When our robot backs into its dock, two sprung contacts press on two pads at its rear and charge it with 5 A at 29.4 V. Please design that pad. 2,000 a year.

It sits on the flat face of a plastic holder, with two M4 screws 40 mm apart; one of them also carries the current inward. The robot's outer skin has an opening for it of 62 x 17 mm with 3 mm corners; the skin's surface lies 4 mm in front of the holder's face. The dock's contacts must meet the pad before the skin, and may slide across it. It is wiped with household cleaners and must stay bright, and it has to conduct for years without attention.

Sliding contacts need a hard, clean surface that doesn't tarnish, on a metal that conducts well: brass, nickel plated after all cutting.

The skin lies 4 mm in front of the holder, so plate of 4.76 mm stands 0.76 proud and the dock touches metal first. It also leaves room for the screws: a 90 degree countersink 9 mm wide takes 2.25 mm, with 2.5 mm of straight hole below it. The heads sink in, and nothing catches a sliding contact. Between them a plain face 31 mm long remains for the dock.

At 60 x 15 mm the pad has 1 mm of gap all round in its opening, and its 2.5 mm corners follow the opening's. A flat outline like this is laser-cut without a tool; then the two 4.5 mm holes are drilled and countersunk.

CAD program (build123d, mm):

```python
"""Charging pad."""

from build123d import *

SIDES = (-1, 1)
PLATE = 4.76
CLEAR = {3: 3.4, 4: 4.5, 5: 5.5, 6: 6.6}  # ISO 273 medium
PAD = (60, 15)
PAD_SCREW_X = 20
SINK_D = 9
drilled = True

with BuildPart() as pad:
    with BuildSketch():
        RectangleRounded(*PAD, 2.5)
    extrude(amount=PLATE)
    if drilled:
        with Locations(*[(s * PAD_SCREW_X, 0, PLATE) for s in SIDES]):
            CounterSinkHole(CLEAR[4] / 2, SINK_D / 2, counter_sink_angle=90)  # ISO 10642 M4

result = pad.part
```
